- Closes the rear of a drone's body against spray and holds the rear edge of its canopy.
- Datum: body centre, midway between two flat plates; x right, y to the tail, z up.
- Plates: inner faces at z = ±24. Each has 3.4 mm holes at (±55, 200.5) and (±108.5, 160).
- Two arm root blocks lie on the 45° diagonals, with inner faces 212 mm from the centre. They are 56 mm wide at mid-height and 39 mm at the plates. The wall must close up to them.
- Canopy: its inner face stands at y = 219 at z = 5 and leans 3° forward going up. Screws enter there at x = ±70.
- Wiring needs the space inside |x| = 100 and y = 190.
- Load: canopy and handling only. Outdoors, wet.
- 100 a year.

The wall has to turn two corners, meet two blocks at 45° and reach out to a leaning canopy. At 100 a year that suits PA12 printed from powder, which needs no tool and allows bosses in any direction.

It is a 2.5 mm band, 48 mm high, that fills the gap between the plates. Its ends turn along the arms and stop 0.2 mm short of the root blocks. They stand 19 to 21.5 mm off each arm's axis, so they still overlap the block at the plates, where it is narrowest.

Four 8 mm bosses run the full height, with a 2.3 mm pilot hole 9 mm deep at each end for tapping screws. Two 10 mm bosses stand about 14 mm out from the rear face to meet the canopy's inside. They are tilted 3°, so the canopy lies flat on them and is not pulled inward by its screws.

CAD program (CadQuery, mm):

```python
"""Tail wall. x and y are the brief's, but z = 0 lies 357 mm below its datum: the plates' middle is at z = ARM_Z."""

import math
import cadquery as cq

ARM_Z = 357
PILOT_D, PILOT_DEPTH = 2.3, 9  # for 2.9 tapping screws in nylon
FRAME_GAP = 48
FLOOR_Z, DECK_Z = ARM_Z - FRAME_GAP / 2, ARM_Z + FRAME_GAP / 2  # inner faces of the plates
WALL_T = 2.5
WALL_X = 113
TAIL_Y, TAIL_X, TAIL_CORNER_Y = 205, 89, 182
EAR_HALF = 24
WALL_BOSS_D = 8
WALL_SCREWS = [(55, 200.5), (108.5, 160)]
ROOT_U = 226
ROOT_L = 28
CANOPY_T = 2.1
CANOPY_DRAFT = 3  # the upright sides lean in to leave the tool
CANOPY_PLAN = [(97, -263), (121, -232), (121, 190), (97, 222)]
CANOPY_HEM = 344
CANOPY_SCREW_X, CANOPY_SCREW_Z = 70, 362  # two in its tail


def both_sides(points):
    return [(s * x, y) for s in (1, -1) for x, y in points]


def mirrored(half):
    """A line across the tail from its right half."""
    return [*half, *[(-x, y) for x, y in reversed(half)]]


def on_arm(u, t):
    """Plan position on the right tail arm; t points away from the tail."""
    return ((u + t) / math.sqrt(2), (u - t) / math.sqrt(2))


def wall_section():
    """The tail wall in plan, from one root block to the next."""
    half, block = EAR_HALF - WALL_T, ROOT_U - ROOT_L / 2 - 0.2
    turn = math.atan2(WALL_X - TAIL_X, TAIL_Y - TAIL_CORNER_Y)  # from the side to the slanted corner
    outer = [
        on_arm(block, -half),
        (WALL_X, WALL_X + half * math.sqrt(2)),
        (WALL_X, TAIL_CORNER_Y),
        (TAIL_X, TAIL_Y),
    ]
    inner_x, inner_half = WALL_X - WALL_T, half - WALL_T
    inner = [
        on_arm(block, -inner_half),
        (inner_x, inner_x + inner_half * math.sqrt(2)),
        (inner_x, TAIL_CORNER_Y - WALL_T * math.tan(turn / 2)),
        (TAIL_X - WALL_T * math.tan((math.pi / 2 - turn) / 2), TAIL_Y - WALL_T),
    ]
    return mirrored(outer) + mirrored(inner)[::-1]


def canopy_screws(inside=0):
    """The screws through the tail of the canopy's skirt, on its outer face or so far inside."""
    draft = math.radians(CANOPY_DRAFT)
    across, up = math.cos(draft), math.sin(draft)
    lean = (CANOPY_SCREW_Z - CANOPY_HEM) * up / across
    y = CANOPY_PLAN[-1][1] - lean - inside * across
    z = CANOPY_SCREW_Z - inside * up
    return [cq.Plane(origin=(s * CANOPY_SCREW_X, y, z), xDir=(1, 0, 0), normal=(0, across, up)) for s in (1, -1)]


floor = cq.Workplane("XY", origin=(0, 0, FLOOR_Z))
deck = cq.Workplane("XY", origin=(0, 0, DECK_Z))
screws = both_sides(WALL_SCREWS)

wall = floor.polyline(wall_section()).close().extrude(FRAME_GAP)
wall = wall.union(floor.pushPoints(screws).circle(WALL_BOSS_D / 2).extrude(FRAME_GAP))

for place in canopy_screws(CANOPY_T):
    wall = wall.union(cq.Workplane(place).circle(5).extrude(-15.5))
    wall = wall.cut(cq.Workplane(place).circle(PILOT_D / 2).extrude(-PILOT_DEPTH))

wall = wall.cut(floor.pushPoints(screws).circle(PILOT_D / 2).extrude(PILOT_DEPTH))
wall = wall.cut(deck.pushPoints(screws).circle(PILOT_D / 2).extrude(-PILOT_DEPTH))

result = wall
```
